Electronics bay of a UAV's wing: a floor is wanted for the power board and the command radio.

Given, in mm from the middle (x), trailing edge (y) and belly (z up):
- It spans from a rib whose inner face is at x = −350 to a bay wall whose outer face is at x = −118. Rib 3 thick, wall 4 thick; both can be pierced between y = 255 and 285.
- Equipment stands on z = −33.
- Power board: 50 g, on four M3 posts at x = −257 and −177, y = 251 and 317.
- Radio: 25 g, 30 × 55, centred at x = −298, y = 284, removable by hand.
- A web stands at y = 194. The back skin slopes up toward the nose: at the rib it is at z = −40 where y = 324.
- Landing presses the equipment onto the floor with peaks of about 165 g.
- 100 a year, in damp air.

I use 3 mm plywood, laser-cut and varnished, the same sort of sheet as the ribs that it is glued to. The floor is 232 mm long and 84 mm wide, from y = 240 to 324; its front edge is still 4 mm above the sloping skin.

A tongue 30 mm wide at each end goes through rib and wall, so the height is set by the cut parts and not by a jig. Four 3.4 mm holes take the posts' screws from below. The radio gets a plain area for hook-and-loop pads.

The floor is whole under the board. A window of 60 × 52 mm would save 6 g, but it would leave only 32 mm of width there, and the board presses with 0.05 × 165 × 9.81 = 81 N at landing. With the radio's 40 N and such a floor's own 54 N, that section would have to bear about 5.6 N m if the glued ends give like hinges: 5,600 / (32 × 3² / 6) = 117 MPa, where even birch plywood breaks at about 75 MPa along its face grain.

The sheet is birch, with its face grain along the 232 mm. The whole floor's own share of the load is 64 N. The worst place is the row of post holes nearer the rib, with 77 mm of width and 6.3 N m: 6,300 / (77 × 3² / 6) = 55 MPa. This floor still has to be proved in a drop test.

The part in build123d (millimetres):

```python
"""Equipment deck. x and y are the brief's; z = 0 is its underside, which lies at z = -36 in the wing."""

from build123d import *

PLY = 3  # birch, with its face grain along x
WALL_PLY = 4
OUTER_RIB_X = 350
DECK_TAB = (255, 285)
BAY = (-116, 100, 196, 394)
LEFT_WALL_X, RIGHT_WALL_X = BAY[0] - WALL_PLY / 2, BAY[1] - WALL_PLY / 2
BAY_X = (LEFT_WALL_X + WALL_PLY, RIGHT_WALL_X)
BOARD_AT = (-217, 291)
BOARD_HOLES = [(x, y) for x in (-40, 40) for y in (-40, 26)]


def window(x0, x1, y0, y1, radius=0, mode=Mode.SUBTRACT):
    with Locations(((x0 + x1) / 2, (y0 + y1) / 2)):
        RectangleRounded(x1 - x0, y1 - y0, radius, mode=mode) if radius else Rectangle(x1 - x0, y1 - y0, mode=mode)


def holes(d, places, mode=Mode.SUBTRACT):
    with Locations(*places):
        Circle(d / 2, mode=mode)


with BuildPart() as deck:  # whole under the board: a landing takes the sheet's full width
    with BuildSketch():
        window(-OUTER_RIB_X, LEFT_WALL_X, 240, 324, mode=Mode.ADD)
        window(-OUTER_RIB_X - PLY, BAY_X[0], *DECK_TAB, mode=Mode.ADD)
        holes(3.4, [(BOARD_AT[0] + x, BOARD_AT[1] + y) for x, y in BOARD_HOLES])
    extrude(amount=PLY)

result = deck.part
```
